- Anchors the lower end of the linear actuator that raises a rover's solar panel.
- It stands on the upright face of an 8 mm aluminium frame, on a post 50 mm wide between two openings. The post has two M4 threads, 36 mm apart on a level line.
- The actuator's eye is 13.8 mm thick with a 10 mm radius, and takes an 8 mm pin. The pin lies level, 25 mm in front of the frame's face and at the height of the threads.
- The actuator's body, 36 mm across, begins 18 mm above the pin. It leans 4 to 12 degrees away from the frame as it works.
- Load: up to 1,000 N along the actuator, both ways.
- Inside the hull, dry. Two a year.

With the pin 25 mm out, 1,000 N puts 25 N m on the foot. The foot reaches 11 mm above and below the screw line, so the two M4 screws share 25/0.011 = 2.3 kN, or 1.1 kN each, which is light work for them.

The foot is 48 by 22 mm and 6 mm thick, and stays on the 50 mm post. Two lugs, each 6 mm thick and 20 mm wide, stand 14 mm apart and leave the eye 0.1 mm on each side. Each lug sees 500/(6×8) = 10 MPa under the pin, so 6061-T6 is ample.

The cross hole is reamed to 7.98 mm. An 8 mm dowel therefore holds by its press fit in the lugs and turns in the eye, with no clips. Lugs and foot are milled from one block, with the cross hole drilled in a jig.

CAD program (CadQuery, mm):

```python
"""Clevis. Its foot lies on the frame's face at z = 0; z points away from the frame, and x points up."""

import cadquery as cq

PAIR_Y = 18
CLEVIS_H = 25
CLEVIS_GAP = 14
CLEAR = {3: 3.4, 4: 4.5, 5: 5.5, 6: 6.6, 10: 11}
TIGHT = {4: 3.98, 5: 4.98, 6: 5.98, 8: 7.98, 16: 15.98}

foot = (
    cq.Workplane("XY")
    .box(22, 2 * (PAIR_Y + 6), 6, centered=(True, True, False))
    .edges("|Z")
    .fillet(4)
)
ears = (
    cq.Workplane("XY", origin=(0, 0, 6))
    .pushPoints([(0, side * (CLEVIS_GAP / 2 + 3)) for side in (-1, 1)])
    .rect(20, 6)
    .extrude(CLEVIS_H + 2)
)
pin = cq.Workplane("XZ").center(0, CLEVIS_H).circle(TIGHT[8] / 2).extrude(15, both=True)

clevis = (
    foot.union(ears)
    .cut(pin)
    .copyWorkplane(cq.Workplane("XY", origin=(0, 0, 6)))
    .pushPoints([(0, -PAIR_Y), (0, PAIR_Y)])
    .hole(CLEAR[4], 6)
)

result = clevis
```
